A 2.3 kg diaphragm pump is bolted to the moulded plastic floor of a cleaning machine. It needs a sound seat between foot and floor.

- Pump foot: 76 × 112 mm, 3 mm thick, plastic, with four 8 mm holes at 57 × 96 mm, centred.
- Floor: four M6 threaded inserts on the same pattern. Each may be up to 0.8 mm out of place, and the floor up to 1 mm out of flat.
- The M6 screws are 16 mm long and need at least 8 mm of thread.
- The pump vibrates whenever it runs; the area can get wet.
- 2,000 a year.

Screwed straight to an uneven floor, the plastic foot would be bent at its corners. A flat metal plate takes that unevenness instead.

I use 3 mm aluminium 5052: stiff enough to keep the foot flat, and it needs no paint in the wet. With the 3 mm foot it leaves 10 mm of screw for the insert.

The plate is 80 × 118 mm, so it supports the whole foot and shows 2 to 3 mm all round. Its four holes are 8 mm, giving an M6 screw 1 mm of play in every direction for misplaced inserts. At least 7 mm of metal remains outside each hole.

It is laser cut and tumbled, with 6 mm corners, and needs no tool of its own.

The model, in CadQuery:

```python
"""Pump plate."""

import cadquery as cq

PUMP_HOLES = (57, 96)
FOOT_HOLE = 8
PUMP_PLATE_T = 3

result = (
    cq.Workplane("XY")
    .rect(80, 118)
    .extrude(PUMP_PLATE_T)
    .edges("|Z")
    .fillet(6)
    .faces(">Z")
    .workplane(origin=(0, 0, PUMP_PLATE_T))
    .rect(*PUMP_HOLES, forConstruction=True)
    .vertices()
    .hole(FOOT_HOLE)
)
```
